The protective earth of a control transformer passes through this part, from wires of up to 2 x 2.5 mm² to a 35 mm hat rail with lips 1 mm thick and a trough 25 mm wide inside. From the rail's top face and centreline, a 6.35 mm square steel saddle lies across both lips, and a 6.35 mm square nut bar, 9.5 mm long and lying along the rail, has its top 17.5 mm up; an M3 screw through the nut bar pushes the saddle down and so pulls this part up against the lips with about 0.4 N m / (0.2 x 3 mm) = 670 N. The wires are clamped 10.5 mm either side of the centreline, 23 mm up, by cages 4.38 mm wide inside and 6 mm long, and the plastic cover leaves 10 mm along the rail and 44.4 mm across it; the earth path may have 0.1 ohm at most, and 3,000 are needed yearly.

One folded piece of brass both grips the rail and takes the wires, so the earth current crosses no joint between them. At 3,000 a year it is laser cut from 1.52 mm sheet, folded to a U and drilled, with no press tool to pay for.

The cheeks stand 6.8 mm apart, so the saddle lies between them. Their four hooks reach 1.8 mm under the lips. As they do so on both sides, the foot slides on from the rail's end. Each hook takes 670 / 4 = 170 N. In the 4.3 mm arm beside the lip that gives 170 x 3.25 / 4.7 + 170 / 6.5 = 144 MPa.

Square windows of 6.8 mm hold the nut bar, and a 3.4 mm hole above them lets the screw in.

The top of the U runs out into two tails, 3.4 mm wide to enter the cages. Each has 3.4 x 1.52 = 5.2 mm² of section, so its resistance is below a milliohm.

The part in CadQuery (millimetres):

```python
"""Earth foot."""

import cadquery as cq

RAIL_T = 1
SMALL_LENGTH = 6
SMALL_TAIL = 3.4
SKIRT = -5.5
RECESS = 17.7
HOOK = 15.7
EARTH_W = 12.4
EARTH_CLAMP_Y = 10.5
FOOT_T = 1.52
FOOT_R = 1.25
FOOT_TOP = 23
FOOT_NECK = 6
FOOT_END = 22
FOOT_SHOULDER = 12
BAR_ROOM = 6.8
NUT_BAR_TOP = 17.5


def span(u0, u1, v0, v1):
    return [(u0, v0), (u1, v0), (u1, v1), (u0, v1)]


def mirrored(half):
    """The points of one side, followed by those of the other."""
    return half + [(-u, v) for u, v in reversed(half)]


def arch(width, top, r):
    """A block along Y, standing on the foot's lower edge, with its top edges rounded."""
    return (
        cq.Workplane("XZ")
        .polyline(span(-width / 2, width / 2, SKIRT + 1.3, top))
        .close()
        .extrude(FOOT_END, both=True)
        .edges("|Y and >Z")
        .fillet(r)
    )


FOOT_TAIL = EARTH_CLAMP_Y + SMALL_LENGTH / 2
FOOT_CHEEK = mirrored([(11, SKIRT + 1.3), (11, 0.2), (RECESS, 0.2), (RECESS, -RAIL_T), (HOOK, -RAIL_T), (HOOK, SKIRT + 1.3),
                       (FOOT_END, SKIRT + 1.3), (FOOT_END, FOOT_SHOULDER), (FOOT_NECK, FOOT_SHOULDER), (FOOT_NECK, FOOT_TOP)])
FOOT_WINDOW, FOOT_HOLE = span(-BAR_ROOM / 2, BAR_ROOM / 2, NUT_BAR_TOP - BAR_ROOM, NUT_BAR_TOP), 3.4

cheek = (
    cq.Workplane("YZ")
    .polyline(FOOT_CHEEK)
    .close()
    .polyline(FOOT_WINDOW)
    .close()
    .extrude(EARTH_W, both=True)
)
tail = cq.Workplane("XY", origin=(0, 0, FOOT_TOP)).box(
    SMALL_TAIL, 2 * FOOT_TAIL, FOOT_T, centered=(True, True, False)
).translate((0, 0, -FOOT_T))

foot = (
    arch(BAR_ROOM + 2 * FOOT_T, FOOT_TOP, FOOT_R + FOOT_T)
    .cut(arch(BAR_ROOM, FOOT_TOP - FOOT_T, FOOT_R))
    .intersect(cheek)
    .union(tail)
    .faces(">Z")
    .workplane(origin=(0, 0, FOOT_TOP))
    .hole(FOOT_HOLE, FOOT_T)
)

result = foot
```
